A wheeled robot base has a 6 mm steel deck above a 4 mm mild steel shelf. We need a support that carries the deck between the two, under a robot arm and its cabinet. The shelf's top and the deck's underside are 100 mm apart, and an M6 x 16 countersunk screw comes down through the deck on the support's axis. The arm can push or pull with up to 2 kN along that axis. A folded flange under the deck ends 16 mm from the axis on one side. The base works indoors in the dry, and 200 supports are needed a year.

This is a short strut with a thread in its top, so I saw it from 25 mm square S235 bar, 100 mm long, and weld it to the shelf. Square bar stands flat and gives four straight edges for the weld.

The load hardly matters: 2,000 N over the roughly 600 mm² left round the thread is about 3 MPa. What sets the section is the space. Half of 25 mm leaves 3.5 mm to the flange, and there are still 9.5 mm of steel on each side of the M6 thread.

The screw reaches 10 mm into the post once it has passed the deck. I tap 14 mm, so it pulls the deck down before it runs out of thread. The post is coated together with the welded chassis.

CAD program (build123d, mm):

```python
"""Deck post."""

import math
from functools import cache
from build123d import *

PITCH = {3: 0.5, 4: 0.7, 5: 0.8, 6: 1, 8: 1.25, 10: 1.5, 12: 1.5}  # M12 is a fine thread, the others are coarse
CORE = {3: 2.5, 4: 3.3, 5: 4.2, 6: 5, 8: 6.8, 10: 8.5, 12: 10.5}
DECK_Z = 210
CHASSIS_T = 4
SHELF_Z = 106
POST = 25
HERE = Location()
TO_FRONT = Rot(90, 0, 0)
CUT = Mode.SUBTRACT


def up(z):
    return Pos(0, 0, z)


def several(at):
    return Locations(*(at if isinstance(at, list) else [at]))


def rounded(width, height, r=0):
    with BuildSketch() as outline:
        RectangleRounded(width, height, r) if r else Rectangle(width, height)
    return outline.sketch


def slab(outline, z0, z1, at=HERE, mode=Mode.ADD):
    with BuildPart(mode=Mode.PRIVATE) as prism:
        extrude(up(z0) * outline, z1 - z0, dir=(0, 0, 1))
    with several(at):
        add(prism.part, mode=mode)


def figure(corners):
    """A face through (x, y) or (x, y, corner radius)."""
    with BuildSketch() as outline:
        with BuildLine():
            Polyline(*[c[:2] for c in corners], close=True)
        make_face()
        for x, y, r in (c for c in corners if len(c) > 2):
            fillet(outline.vertices().sort_by_distance((x, y, 0))[0], r)
    return outline.sketch


def turned(profile, at=HERE, mode=Mode.ADD):
    """Revolves a half section of (diameter, z) about z."""
    with BuildPart(mode=Mode.PRIVATE) as body:
        revolve(TO_FRONT * figure([(p[0] / 2, *p[1:]) for p in profile]), Axis.Z)
    with several(at):
        add(body.part, mode=mode)


def drill_point(d):
    return d / 2 / math.tan(math.radians(70))


def tapped(m, depth, at):
    """A blind thread, with the tap drill going two pitches deeper."""
    end = depth + 2 * PITCH[m]
    turned([(0, 0), (m, 0), (m, -depth), (CORE[m], -depth), (CORE[m], -end), (0, -end - drill_point(CORE[m]))], at, CUT)


SHELF_TOP = SHELF_Z + CHASSIS_T


@cache
def make_deck_post():
    with BuildPart() as post:
        slab(rounded(POST, POST), 0, DECK_Z - SHELF_TOP)
        tapped(6, 14, up(DECK_Z - SHELF_TOP))
    return post.part


result = make_deck_post()
```
